- One of the two sliding tubes in a video tripod leg. It joins the leg's lock body to its foot.
- Positions are measured down the leg from the hinge, with the leg closed.
- Lock body: socket for a 16 mm tube, floor at 83 mm, mouth at 130 mm.
- Foot: the same size of socket, mouth at 377 mm, floor at 408 mm.
- Between them a nylon guide, 17 mm long with a 16.4 mm bore, slides along the tube for 230 mm.
- Load: 600 N along the leg, shared by two tubes. The joints must never pull apart.
- Rain, mud and sand. The complete tripod has to be light.
- 12,000 a year.

The two socket floors set the length at 325 mm, and the sockets set the 16 mm diameter. What's left to choose is the metal, the wall and the joints.

Drawn 6061-T6 tube with a 1.5 mm wall weighs 60 g. A 3 mm wall would add 48 g a tube, 285 g on a tripod, for strength that isn't needed: 300 N on 68 mm² is about 4.4 MPa.

Each end is bonded and also pinned. The 3 mm cross holes lie 39 mm from the top, 8 mm inside the lock body's mouth, and 8 mm from the bottom. If the bond lets go, a pin bears on two walls of 3 x 1.5 mm, and 300 N gives 33 MPa.

The tube is sawn square and anodised, which gives a hard surface for the guide to run on. The holes are drilled after bonding, through socket and tube together, so they always line up.

The part in CadQuery (millimetres):

```python
"""Inner tube."""

import cadquery as cq

WALL = 3
TUBE_D = 16
TUBE_WALL = 1.5
CLAMP_TOP = 80
CLAMP_END = 130
BLOCK_END = 412
INNER_TUBE = (CLAMP_TOP + WALL, BLOCK_END - 4)
TUBE_PIN_D = 3
TUBE_PIN_IN = 8
INNER_PINS = [CLAMP_END - TUBE_PIN_IN, INNER_TUBE[1] - TUBE_PIN_IN]


def make_tube(top, bottom, pins):
    """Hangs down from z = 0. pins: the places along the leg where it is drilled together with its sockets."""
    tube = (
        cq.Workplane("XY")
        .circle(TUBE_D / 2)
        .circle(TUBE_D / 2 - TUBE_WALL)
        .extrude(top - bottom)
    )
    pin_holes = (
        cq.Workplane("XZ")
        .pushPoints([(0, top - at) for at in pins])
        .circle(TUBE_PIN_D / 2)
        .extrude(TUBE_D / 2 + 1, both=True)
    )
    return tube.cut(pin_holes)


result = make_tube(*INNER_TUBE, INNER_PINS)
```
